The anode is the live conductor on the axis of a cold cathode gauge, at up to 3.3 kV and 0.7 mA. Measure heights from the lower face of its alumina insulator.

- It is joined vacuum-tight in the insulator's 2.05 mm bore, from +2.5 to +18.
- Above, a spring contact with a 1.9 mm lip grips it from +19.5 to +20.5. There is free room up to +30. The contact is pushed on blind with the cable socket.
- Below, it must run through the whole discharge space, from -6 to -23, and on into the 5 mm eye of a steel disc that reaches from -23 to -29. It must not come out of the disc's far side.
- A thin star with a 1.8 mm eye is pushed on from the lower end to -5.6.

Ions, a 250 °C bake and the joining heat all act on it. 500 a year.

Heat settles the material: molybdenum stands the furnace braze, and its expansion is closer to alumina's than that of steel. Rod is sawn to length and ground, which suits a metal that is slow to machine, so I keep the shape to one diameter with tapered ends.

The diameter is 2 mm, which leaves 0.05 mm in the insulator's bore for the braze to flow.

At 52 mm long, it reaches from -27.1 to +24.9. The lower end stands about 4 mm inside the disc's eye and stops 2 mm short of its far side. The upper end leaves more than 3 mm of full diameter above the contact's lip.

Each end tapers over 1.2 mm to 0.8 mm. The lower taper leads in the star, whose eye is smaller than the rod; the upper one opens the contact's jaws. Since both ends are alike, the rod can't be brazed in the wrong way round.

CAD program (OpenSCAD, mm):

```openscad
// Anode. z = 0 is its lower end, 27.1 below the insulator's lower face.

$fn = 96;

ANODE_D = 2;
ANODE_L = 52;
ANODE_TIP_D = 0.8;
ANODE_TAPER = 1.2;

// A turned piece, from the corners of its half section: [diameter, z].
module turned(corners) {
    rotate_extrude()
        polygon([for (c = corners) [c[0] / 2, c[1]]]);
}

turned([
    [0, 0],
    [ANODE_TIP_D, 0],
    [ANODE_D, ANODE_TAPER],
    [ANODE_D, ANODE_L - ANODE_TAPER],
    [ANODE_TIP_D, ANODE_L],
    [0, ANODE_L]
]);
```
